Design the front cap of a desk riser's right foot. Distances run forward from the seam with the rear cover, inboard from the foot tube's centreline, and up from the desk.

The tube, 30 mm wide and 5 to 25 mm high, ends at 179. A 20 mm square rail joins it inboard at 66, at the same height. Screws of 3.5 mm rise 8.5 mm from its top at 44 and 134. An arm 20 mm wide turns on a pin 2 forward, 32 inboard and 15 up. It leaves inboard at 6 to 45° and ends 12 mm past the pin. Its bracket is 25 high and reaches 42 inboard; its bolt's end reaches 26.4 forward.

At the seam the rear cover is 41 mm wide, 4 to 41 high, with its inner face at 21 and a hump to 45 inboard, 31 high. At 31 high a ledge is cut 5 mm into its inner top edge, and the ledge's back leans outboard, 30° from upright. A tray descends at 205 forward, and its hanger beside the cap, 33 inboard from 85 forward on. Knocks only; 30,000 a year.

The cap has to hide a pivot and still let its arm swing out, so the shape starts there. A hump continues the rear cover's, 24 mm out from the inner face and 32 mm forward, and covers bracket and nut. The pin is almost on the seam, so this cap carries one side of the arm's slot. The slot edge is 11 mm from the arm's middle, 1 mm clear, and it runs 3 mm into the main body for the arm's end.

I mould it in ABS with 2 mm walls and 1° of draft. It is 185 mm long and stops well short of the tray, with a 20 mm radius over the nose. Two 7 mm bosses stand on the tube. The roof is full height here, so their 2.8 mm pilots can be 13 mm deep and leave 3 mm of skin. The rail gets a 21.5 mm gap.

The outer wall has a 24 × 9 mm window with four grip grooves above it. The window needs a slide in the mould.

CAD program (FreeCAD, mm):

```python
"""Right toe cap.

x runs outboard from the inner face, which is 21 inboard of the tube's centreline.
y runs forward, with the seam at 31. z runs up from the lower rim, 4 above the desk.
"""

from math import radians, tan

import FreeCAD as App
import Part
from FreeCAD import Vector

WALL, DRAFT = 2, 1
MIDDLE_Y = -41
PAD_H = 5
TUBE = 20
RAIL_Y, RAIL_L = 138, 694
END_W = 30
END_X = (RAIL_L + END_W) / 2
COVER_SCREW_YS = (-150, -20, 75, 165)
BUSH_FLANGE = 1
INNER_Y = 74
FOOT_X, FOOT_Z, FOOT_W, FOOT_H, FOOT_L, FOOT_Y, FOOT_EDGE_R, NOSE_R, SEAM_Y = 341, 4, 41, 37, 410, 11, 4, 20, 31
LEDGE_W, LEDGE_Z, LEDGE_YS, LEDGE_SLOPE = 5, 27, (-171, 98), 30
BLISTER_OUT, BLISTER_L, BLISTER_R = 24, 60, 10
NOTCH_Y, NOTCH_L, NOTCH_Z, NOTCH_H, GROOVE_PITCH, GROOVE_L, GROOVE_DEPTH = 47, 24, 27.5, 9, 6, 15, 0.8
COVER_BOSS_D, COVER_PILOT, TOE_PILOT_DEPTH = 7, 2.8, 13

Z_AXIS = Vector(0, 0, 1)


def rectangle(width, length, z):
    """A rectangular wire, centred on the z axis."""
    x, y = width / 2, length / 2
    return Part.makePolygon(
        [Vector(-x, -y, z), Vector(x, -y, z), Vector(x, y, z), Vector(-x, y, z), Vector(-x, -y, z)]
    )


def flared_block(origin, width, length, height, slope):
    """A block that widens upwards on all four sides, with sharp corners."""
    flare = 2 * height * tan(radians(slope))
    base = rectangle(width, length, 0)
    top = rectangle(width + flare, length + flare, height)
    return Part.makeLoft([base, top], True, True).translated(origin)


def drafted_block(origin, width, length, height, draft):
    """A block that narrows upwards on all four sides, with sharp corners."""
    lean = height * tan(radians(draft))
    x, y = width / 2, length / 2
    # a wedge narrows along its own y, so it is stood upright
    wedge = Part.makeWedge(
        -x, 0, -y, lean - y, lean - x,
        x, height, y, y - lean, x - lean,
    )
    return wedge.rotated(Vector(), Vector(1, 0, 0), 90).translated(origin)


def blister_body(inset):
    """The drafted block over the base pivot, with conical corners."""
    x, y = BLISTER_OUT - BLISTER_R, BLISTER_L / 2 - BLISTER_R
    height = LEDGE_Z - inset
    r = BLISTER_R - inset
    top_r = r - height * tan(radians(DRAFT))
    across = Part.Face(
        Part.makePolygon(
            [
                Vector(-x - r, -y, 0),
                Vector(x + r, -y, 0),
                Vector(x + top_r, -y, height),
                Vector(-x - top_r, -y, height),
                Vector(-x - r, -y, 0),
            ]
        )
    ).extrude(Vector(0, 2 * y, 0))
    along = Part.Face(
        Part.makePolygon(
            [
                Vector(-x, -y - r, 0),
                Vector(-x, y + r, 0),
                Vector(-x, y + top_r, height),
                Vector(-x, -y - top_r, height),
                Vector(-x, -y - r, 0),
            ]
        )
    ).extrude(Vector(2 * x, 0, 0))
    corners = [
        Part.makeCone(r, top_r, height, Vector(), Z_AXIS, 90)
        .rotated(Vector(), Z_AXIS, angle)
        .translated(Vector(cx, cy, 0))
        for cx, cy, angle in ((x, y, 0), (-x, y, 90), (-x, -y, 180), (x, -y, 270))
    ]
    blister = across.multiFuse([along] + corners).removeSplitter()
    return blister.translated(Vector(0, MIDDLE_Y + INNER_Y, 0))


def foot_body(inset):
    """The solid form that the cap is cut from, which runs on behind the seam; with an inset of one wall, the room inside it."""
    body = drafted_block(
        Vector(FOOT_W / 2, FOOT_Y, 0),
        FOOT_W - 2 * inset,
        FOOT_L - 2 * inset,
        FOOT_H - inset,
        DRAFT,
    )
    top = max(body.Faces, key=lambda f: f.CenterOfMass.z)
    nose = max(top.Edges, key=lambda e: e.CenterOfMass.y)
    body = body.makeFillet(NOSE_R - inset, [nose])
    edges = [
        e
        for e in body.Edges
        if e.CenterOfMass.z > 1 and abs(e.CenterOfMass.x - FOOT_W / 2) > 1
    ]
    body = body.makeFillet(FOOT_EDGE_R - inset, edges)
    ledge = flared_block(
        Vector(0, sum(LEDGE_YS) / 2, LEDGE_Z - inset),
        2 * LEDGE_W + inset,
        LEDGE_YS[1] - LEDGE_YS[0] + inset,
        FOOT_H - LEDGE_Z + 2 * WALL,
        LEDGE_SLOPE,
    )
    return body.cut(ledge).fuse(blister_body(inset)).removeSplitter()


def cover_form():
    """The outside of the toe cap."""
    toe_side = drafted_block(
        Vector(0, SEAM_Y + FOOT_L / 2, 0), FOOT_L, FOOT_L, 2 * FOOT_H, DRAFT / 2
    )
    # slot for the inner arm
    slot = flared_block(
        Vector(WALL + 1 - BLISTER_OUT, MIDDLE_Y + INNER_Y, 0),
        2 * BLISTER_OUT,
        TUBE + 2 * BUSH_FLANGE,
        FOOT_H,
        DRAFT,
    )
    cover = foot_body(0).common(toe_side).cut(slot)
    # grip grooves over the notch
    for i in range(4):
        y = NOTCH_Y + (i - 1.5) * GROOVE_PITCH
        groove = Part.makeBox(
            2 * GROOVE_L,
            GROOVE_PITCH / 2,
            2 * GROOVE_DEPTH,
            Vector(FOOT_W - GROOVE_L, y - GROOVE_PITCH / 4, FOOT_H - GROOVE_DEPTH),
        )
        cover = cover.cut(groove)
    return cover


def notch_tool():
    """What opens the window in a toe cap's outer wall."""
    return Part.makeBox(
        FOOT_W,
        NOTCH_L,
        NOTCH_H,
        Vector(FOOT_W - 2 * WALL, NOTCH_Y - NOTCH_L / 2, NOTCH_Z - NOTCH_H / 2),
    )


seat_z = PAD_H + TUBE - FOOT_Z
screws = [Vector(END_X - FOOT_X, y, seat_z) for y in COVER_SCREW_YS if y > SEAM_Y]

# the room inside, less the bosses that stand on the foot tube
room = foot_body(WALL)
for screw in screws:
    boss = Part.makeCone(
        COVER_BOSS_D / 2, COVER_BOSS_D / 2 + FOOT_H * tan(radians(DRAFT)), FOOT_H, screw
    )
    room = room.cut(boss)

pilots = [
    Part.makeCone(
        COVER_PILOT / 2,
        COVER_PILOT / 2 - TOE_PILOT_DEPTH * tan(radians(DRAFT / 2)),
        TOE_PILOT_DEPTH,
        screw,
    )
    for screw in screws
]

# gap for the rail
rail_gap = drafted_block(
    Vector(0, MIDDLE_Y + RAIL_Y, 0), 4 * WALL, TUBE + 1.5, seat_z + 0.5, DRAFT
)

result = cover_form().cut(room)
for tool in pilots + [rail_gap, notch_tool()]:
    result = result.cut(tool)
result = result.removeSplitter()
Part.show(result)
```
